An operator standing beside a lifter frees its latches with this hand lever. Measure from the middle of the latch housing, positive toward the operator. The housing walls lie from 40 to 50 mm on both sides and have 14.25 mm holes in line for the lever. On it sit a rocker, centred at -2.5 mm, and a stop plate, centred at -36 mm. Both are bored 14 mm and held by 4 mm cross pins.

The lever turns 30° either way and is pulled 5 mm toward the operator, and must stay carried in both walls throughout. When the lifter is folded, the arm's flank passes at +74 mm, above the shaft: its lower edge comes down to 9 mm above the shaft's axis at the arm's stop, with the lever pulled, and stands at 14 mm once latched. The hand holds a ball knob with an M8 stud 12 mm long, and may push with 250 N. It works outdoors; 60 are needed yearly.

Shaft and handle can be one piece of 14 mm bright rod, bent twice, with no joint to work loose. Mild steel S235 bends easily at a 21 mm radius. Zinc plating after bending and drilling keeps rust from seizing it in the walls.

The shaft starts 2 mm outside the far wall, so after the 5 mm pull it still has 7 mm in that hole. It runs straight for 118 mm, and the 90° bend then brings the riser to 87 mm from the middle. Its inner face is at 80, 6 mm from the folded arm. The arm's lower edge comes nearer to the bend: 3 mm once latched, and just under 2 mm at the stop with the lever pulled. Let go at the stop, the lever rests against the arm half a millimetre short of home, until the arm settles on its latch. A second bend of 30° leans the grip toward the hand.

The knob's centre stands about 119 mm above the shaft: 250 N gives 30 N·m of twist in the shaft. With the bending where it enters the near wall, that is under 120 MPa. Two 4 mm cross holes take the pins of rocker and stop plate. The end is tapped M8, 15 mm deep, for the 12 mm stud.

The part in FreeCAD (millimetres):

```python
"""Lever, drawn from the shaft's far end: -Y points to the operator, Z up, and the housing's middle lies at Y = -52.

ROCKER_Y, FORK_Y and LEVER_Y count from that middle, away from the operator.
"""

from math import cos, radians, sin, tan
import FreeCAD as App
import Part
from FreeCAD import Vector

HUB_W = 80
BASE_T = 10
BASE_W = HUB_W + 2 * BASE_T
SMALL_PIN = 4
FORK_T = 8
FORK_Y = (HUB_W - FORK_T) / 2
LEVER_D = 14
LEVER_R = 21
LEVER_SHAFT = 118
LEVER_RISE = 40
LEVER_KINK = 30
LEVER_GRIP = 40
LEVER_Y = BASE_W / 2 + 2
LEVER_PULL = 5
ROCKER_Y = LEVER_PULL / 2
LEVER_WAY = Vector(0, -sin(radians(LEVER_KINK)), cos(radians(LEVER_KINK)))
LEVER_KNEE = Vector(0, -LEVER_SHAFT - LEVER_R, LEVER_R + LEVER_RISE + LEVER_R * tan(radians(LEVER_KINK / 2)))
LEVER_END = LEVER_KNEE + LEVER_WAY * (LEVER_GRIP + LEVER_R * tan(radians(LEVER_KINK / 2)))
LEVER_TAP = 15


def on_bend(centre, angle):
    """Point of a bend's centre line, the angle counted from +Y towards +Z."""
    return centre + Vector(0, cos(radians(angle)), sin(radians(angle))) * LEVER_R


low = Vector(0, -LEVER_SHAFT, LEVER_R)
high = Vector(0, LEVER_KNEE.y - LEVER_R, LEVER_R + LEVER_RISE)
a, b, c = [on_bend(low, angle) for angle in (270, 225, 180)]
d, e, f = [on_bend(high, angle) for angle in (0, LEVER_KINK / 2, LEVER_KINK)]
path = Part.Wire([
    Part.LineSegment(Vector(0, 0, 0), a).toShape(),
    Part.Arc(a, b, c).toShape(),
    Part.LineSegment(c, d).toShape(),
    Part.Arc(d, e, f).toShape(),
    Part.LineSegment(f, LEVER_END).toShape(),
])
profile = Part.Wire([Part.Circle(Vector(0, 0, 0), Vector(0, -1, 0), LEVER_D / 2).toShape()])
part = path.makePipeShell([profile], True, False)

for y in (ROCKER_Y - LEVER_Y, FORK_Y - LEVER_Y):
    part = part.cut(Part.makeCylinder(SMALL_PIN / 2, 2 * LEVER_D, Vector(0, y, -LEVER_D)))

part = part.cut(Part.makeCylinder(3.4, LEVER_TAP + 3, LEVER_END, LEVER_WAY * -1))
part = part.cut(Part.makeCylinder(4, LEVER_TAP, LEVER_END, LEVER_WAY * -1))  # M8

result = part
Part.show(result)
```
